If a centrifuge rotor bursts, its pieces must stay inside the machine; loaded, it weighs 2.4 kg, is 211 mm across, turns at 12,700 rpm and stores 12 kJ. The barrier stands round the rotor axis, welded from outside to a steel floor plate 282 mm across, from which heights are taken: the rotor's rim tops out at 96 mm and the housing's deck starts at 112.5 mm. Chamber foam fills the space inside to a radius of 134 mm, and a latch shaft passes in front at 138 mm. Two cold pipes, lagged to 18 mm across, leave to the rear at 103 mm height, 45 mm to each side of the axis. The machine may weigh 35 kg and is estimated at 30; 4,000 are needed a year.

A burst guard works by stretching, so I want a tough, weldable steel in a closed hoop. S355 strip is laser-cut, rolled to 268 mm inside, welded along one seam and then to the floor plate. Only then are both zinc-coated, because zinc gives off harmful fumes under the torch and makes the weld porous.

If the rotor breaks in three, the centre of each 0.8 kg piece flies at about 77 m/s and carries ½ x 0.8 x 77² = 2.4 kJ. The 3 mm ring holds about 280 cm³ of steel, which absorbs 355 MPa x 0.1 x 280 cm³ = 10 kJ when all of it stretches by 10%. One piece loads only part of the ring, so a burst test must confirm the thickness. Each further millimetre would add 0.75 kg, and the latch shaft is only 1 mm away.

The ring is 111 mm high and ends 15 mm above the rotor's rim. Two rear notches let the lagged pipes out. They cut the ring down to 94 mm, 2 mm below that rim, so I kept them to about 21 mm wide. They also take 15% of the hoop's section, so it will tear there before the rest has stretched by 10%. The 10 kJ is therefore an upper limit, and the burst test must show that the ring holds at the notches too.

The model, in FreeCAD:

```python
"""Guard ring."""

from math import cos, radians, sin

import FreeCAD as App
import Part
from FreeCAD import Vector

HALF = 159.5
PLATE = 3
GUARD_R = 134
GUARD_Z = 100
GUARD_TOP = 211
GUARD_NOTCH = 15, 24  # degrees to each side of the seam, for the cold pipes
PIPE_Z = 203
LAGGING_D = 18


def make_ring(outer, bore, length):
    return Part.makeCylinder(outer / 2, length).cut(Part.makeCylinder(bore / 2, length))


ring = make_ring(2 * (GUARD_R + PLATE), 2 * GUARD_R, GUARD_TOP - GUARD_Z)

notch_z = PIPE_Z - LAGGING_D / 2 - GUARD_Z
sector = [Vector(0, 0, notch_z)]
sector += [Vector(-HALF * sin(radians(a)), HALF * cos(radians(a)), notch_z) for a in GUARD_NOTCH]
notch = Part.Face(Part.makePolygon(sector + sector[:1])).extrude(Vector(0, 0, LAGGING_D))
ring = ring.cut(notch)
ring = ring.cut(notch.mirror(Vector(0, 0, 0), Vector(1, 0, 0)))

result = ring.removeSplitter()
Part.show(result)
```
